A child steps on this plate to be weighed. Datum: the plate's centre, in the plane of the load cells' button tops.
- It rests on four buttons, 7 mm in diameter, at x ±104, y ±66, and may touch nothing else.
- The surrounding cover has a window of 260 × 184 mm; its top is 0.7 mm below the datum plane.
- The cells' seats are 40 mm square round the buttons, their rims 5.5 mm below the plane. The platform's floor is 34 mm below it.
- Four M4 shoulder screws hold it captive from below at x ±70, y ±70; their threads start 28 mm below the plane.
- A rubber mat lies on top.
- Load: an adult, 1,000 N anywhere.
- Dirt and mop water should not run in freely. 300 a year.

Flat sheet won't do. With 1,000 N midway between buttons 208 mm apart, the moment is 52 N m. A flat 180 mm strip of 2.28 mm steel has a section modulus of 156 mm³, so it would see 333 MPa and yield.

I fold all four edges down into a skirt 22 mm deep. The modulus rises to about 636 mm³ and the stress falls to 82 MPa, in S235 that yields at 235. A whole adult on one edge would lean mostly on one side of the skirt and could bring up to twice that, about 163 MPa. This case sets the depth: a skirt of 17 mm has a modulus of about 380 mm³ and would see 274 MPa, which is 17% over the yield. At 22 mm the skirt still ends 14 mm above the platform's floor. The edge case also needs a load test. The skirt also reaches below the cover, and it keeps water and grit off the cells all round. With its corners cut back for easy folding, the plate would be open there by about 8 mm, in the skirt and in the top, right beside the cells' seats. So the blank is cut for the folded sides to meet, and before plating each corner is welded inside and out, then ground outside to the round of the bends.

Water and grit can still fall through the gap round the plate to the platform's floor, and there the plate falls short of the brief. I found no safe way to close the gap: a seal would carry weight, and a lip over the cover would clear it by only 0.7 mm, where a grain of grit would do the same. The lead engineer has to choose: drain holes in the platform's floor under the gap, or a rule that the platform is only wiped with a damp cloth.

At 256 × 180 mm the plate has 2 mm of air all round in its window, and its skirt passes outside the cells' seats. Four holes of 7.1 mm take pressed-in M4 standoffs for the captive screws, so the top stays flat under the mat. It is laser-cut, bent four times, welded shut at the corners and zinc plated.

The part in CadQuery (millimetres):

```python
"""Standing plate. z = 0 is its top, 2.28 mm above the plane of the button tops."""

import cadquery as cq

CLINCH = {3: 4.2, 4: 5.4, 6: 8.7}  # holes for self-clinching nuts
STANDOFF = {3: CLINCH[3], 4: 7.1}  # holes for self-clinching standoffs
PAN_T = 2.28
PAN_BEND = 2.5
TREAD_W = 256
TREAD_L = 180
TREAD_SKIRT = 22  # a whole adult on one edge would bend a skirt of 17
HOLDS = (70, 70)


def rounded_block(w, length, high, r):
    """Hangs under z = 0; its top and upright edges have the same round."""
    return (
        cq.Workplane("XY")
        .box(w, length, high, centered=(True, True, False))
        .translate((0, 0, -high))
        .edges("|Z or >Z")
        .fillet(r)
    )


# Folded from one sheet; the corners are drawn as welded and ground to the round of the bends
plate = rounded_block(TREAD_W, TREAD_L, TREAD_SKIRT, PAN_T + PAN_BEND).cut(
    rounded_block(TREAD_W - 2 * PAN_T, TREAD_L - 2 * PAN_T, TREAD_SKIRT, PAN_BEND).translate((0, 0, -PAN_T))
)
plate = (
    plate.faces(">Z")
    .workplane(origin=(0, 0, 0))
    .rarray(2 * HOLDS[0], 2 * HOLDS[1], 2, 2)
    .hole(STANDOFF[4])
)

result = plate
```
